- Moves water in a 15 mm bore, 75 mm of stroke. Eight in each product are pushed and pulled by hand; one drives a link.
- Datum: the line through the head's two joints, 7.5 mm either side of the bore axis.
- Drawn out: it must stop 91 mm from the datum against two screw heads, 7.9 mm across and 2.2 mm high, centred 10.8 mm from the axis. It should then turn between them, so that a straight screwdriver clears the head.
- Pushed in: the datum comes to 16 mm from the barrel's mouth, as the seal meets the end wall 88.5 mm inside it.
- Seal: a rubber cap 5.6 mm long, with a lip 2 mm thick and an 8.5 mm opening, and behind it a hollow 12.3 mm wide and 1.4 mm deep.
- Link: a strip 10 mm wide and 4.5 mm thick, fixed to the head's side by one 5.49 mm screw; it must stay parallel to the stroke.
- Load: 60 N on the axis by hand, or 50 N at one joint.
- Pupils read the stroke from it.
- 90,000 a year.

At 90,000 a year the piston is injection moulded, in ABS. An H-shaped stem, 10 mm square with 1.6 mm walls, leaves the mould without side cores. The link's 50 N acts 7.5 mm off the axis one way and 7.25 mm the other: 375 / 122 + 363 / 54 gives 10 MPa of bending.

Two 14.7 mm discs run in the bore. The first meets the screw heads. Just before it the stem narrows to a 13.4 mm waist, which passes between the heads with 0.15 mm a side, so the piston can turn there.

At the tip an 8.4 mm neck and a 12.2 mm button hold the cap. The T-head, 24 mm wide, suits a hand. Its toothed holes take the screw's thread, and two lugs bear on the strip's edge to keep it straight. The head is cored between the holes to avoid thick plastic.

The web carries marks at every 0.5 ml on one side and every 5 mm on the other.

CAD program (CadQuery, mm):

```python
"""Large piston."""

import math
import cadquery as cq

PITCH = 7.5
HOLE_D = 5.2
TEETH, TOOTH_W, TOOTH_TIP_D = 6, 1.3, 4.7  # the teeth are ribs, in which a 5.49 mm screw cuts its thread 0.4 deep
LEAD_IN_D = 5.8
LEAD_IN = 0.7
DRAFT, PIN_DRAFT = 1, 0.55  # degrees
STRIP_W = 10
STRIP_T = 4.5
BARREL_FLOOR = 1.5  # the end wall: as in a syringe, the seal lands on it to end the stroke and drive out the air
DISC_GAP, DISC_T, DISC_PLAY = 6.5, 1.4, 0.3
NECK_L, BUTTON_L = 2, 1.4  # the seal's lip fills the neck, and is thick enough to stay behind the button at a full vacuum
SEAL_L = 4.8
SEAL_TIP = 0.8
TICK_W, TICK_DEPTH, TICK_ML, TICK_MM = 0.5, 0.25, 0.5, 5
WAIST_L, WAIST_PLAY = 3, 0.15  # drawn right out, a piston turns between its retaining screws, so its head can clear a straight driver
LUG_W, LUG_H, LUG_INSET, LUG_PLAY = 1.4, 1.2, 0.15, 0.1  # two lugs on a large head keep a strip that is screwed to it in line with the stem
LARGE = dict(bore=15, length=90, retainer=10.8, stop=91, head_l=24, head_w=9, head_t=10, eye=PITCH,
             stem=10, wall=1.6, neck=8.4, button=12.2)  # 13.3 ml
LARGE.update(depth=LARGE["length"] - BARREL_FLOOR, seat=LARGE["stop"] + DISC_GAP + DISC_T)
OUT_MIN = LARGE["seat"] + SEAL_L + SEAL_TIP - LARGE["depth"]  # from the head's holes to the flange, pushed home
TAPPING_HEAD_D = 7.9


def slope(length, angle=PIN_DRAFT):
    return length * math.tan(math.radians(angle))


def toothed_hole(depth):
    """The room of one toothed hole, centred on the origin: six teeth between drafted grooves, and a lead-in at each mouth."""
    root, tip, mouth = HOLE_D / 2, TOOTH_TIP_D / 2, LEAD_IN_D / 2
    half, relief = depth / 2, (depth - STRIP_T) / 2
    teeth = (
        cq.Workplane("XY")
        .polarArray(root, 180 / TEETH, 360, TEETH)
        .rect(root, TOOTH_W)
        .extrude(half, both=True, taper=PIN_DRAFT)
    )
    hole = (
        cq.Workplane("YZ")
        .polyline([(0, -half), (root, -half), (root - slope(half), 0), (root, half), (0, half)])
        .close()
        .revolve(360, (0, 0, 0), (0, 1, 0))
        .cut(teeth)
        .union(cq.Workplane("XY").cylinder(depth, tip))
    )
    for way in (1, -1):
        start, inward = cq.Vector(0, 0, -way * half), cq.Vector(0, 0, way)
        lead_in = cq.Solid.makeCone(mouth, mouth - LEAD_IN, LEAD_IN, start, inward)
        # the teeth grip over a strip's thickness, and ease off beyond it
        easing = cq.Solid.makeCone(tip + slope(relief), tip, relief, start, inward)
        hole = hole.union(cq.Workplane(obj=lead_in)).union(cq.Workplane(obj=easing))
    return hole


def piston(size):
    """An H-section stem with a scale on each side of its web, a T-head, a stop disc and the seal's button."""
    stem, wall, disc = size["stem"], size["wall"], (size["bore"] - DISC_PLAY) / 2
    stop, end, seat = size["stop"], size["stop"] + DISC_GAP, size["seat"]
    stem_l = end + DISC_T / 2
    head_w, head_t, eye = size["head_w"], size["head_t"], size["eye"]

    # side walls
    part = (
        cq.Workplane("XZ")
        .pushPoints([(-(stem - wall) / 2, stem_l / 2), ((stem - wall) / 2, stem_l / 2)])
        .rect(wall, stem_l)
        .extrude(stem / 2, both=True, taper=DRAFT)
    )
    # web
    part = part.union(cq.Workplane("XY").box(stem - wall, wall, stem_l, centered=(True, True, False)))

    # the waist loses the stem's corners
    part = part.cut(
        cq.Workplane("XY", origin=(0, 0, stop - WAIST_L))
        .circle(size["bore"])
        .circle(size["retainer"] - TAPPING_HEAD_D / 2 - WAIST_PLAY)
        .extrude(WAIST_L + DISC_T / 2)
    )

    # stop disc, end disc and button, each thinning away from the parting
    for start, thick, radius in ((stop, DISC_T, disc), (end, DISC_T, disc), (seat + NECK_L, BUTTON_L, size["button"] / 2)):
        part = part.union(
            cq.Workplane("XZ")
            .center(0, start + thick / 2)
            .rect(size["bore"] + 1, thick)
            .extrude(size["bore"] / 2, both=True, taper=PIN_DRAFT)
            .intersect(cq.Workplane("XY").circle(radius).extrude(2 * seat))
        )
    part = part.union(
        cq.Workplane("XY", origin=(0, 0, seat + NECK_L / 2)).cylinder(NECK_L + DISC_T, size["neck"] / 2)
    )

    # head
    outline = cq.Sketch().rect(size["head_l"], head_w).vertices().fillet(1.5)
    part = part.union(
        cq.Workplane("XZ").placeSketch(outline).extrude(head_t / 2, both=True, taper=DRAFT)
    )
    hole = toothed_hole(head_t).rotate((0, 0, 0), (1, 0, 0), 90)
    for x in (-eye, eye):
        part = part.cut(hole.translate((x, 0, 0)))

    # lugs
    lug_z = (head_w - LUG_W - 2 * LUG_INSET) / 2
    part = part.union(
        cq.Workplane("XZ", origin=(0, head_t / 2, 0))
        .pushPoints([(0, -lug_z), (0, lug_z)])
        .rect(2 * (eye - LUG_PLAY) - STRIP_W, LUG_W)
        .extrude(-LUG_H, taper=DRAFT)
    )

    for way in (1, -1):  # the long head is cored out between its holes
        part = part.cut(
            cq.Workplane("XZ", origin=(0, -way * head_t / 2, 0))
            .rect(2 * eye - HOLE_D - 2 * wall, head_w - 2 * wall)
            .extrude(-way * (head_t - wall) / 2, taper=DRAFT)
        )

    ml_step = TICK_ML * 1000 / (math.pi * size["bore"] ** 2 / 4)
    for way, step in ((-1, ml_step), (1, TICK_MM)):  # half millilitres on one side, half centimetres on the other
        part = part.cut(
            cq.Workplane("XZ", origin=(0, -way * wall / 2, 0))
            .pushPoints([(0, OUT_MIN + k * step) for k in range(int((stop - OUT_MIN - 1) / step) + 1)])
            .rect(0.6 * (stem - 2 * wall), TICK_W)
            .extrude(-way * TICK_DEPTH)
        )
    return part


result = piston(LARGE)
```
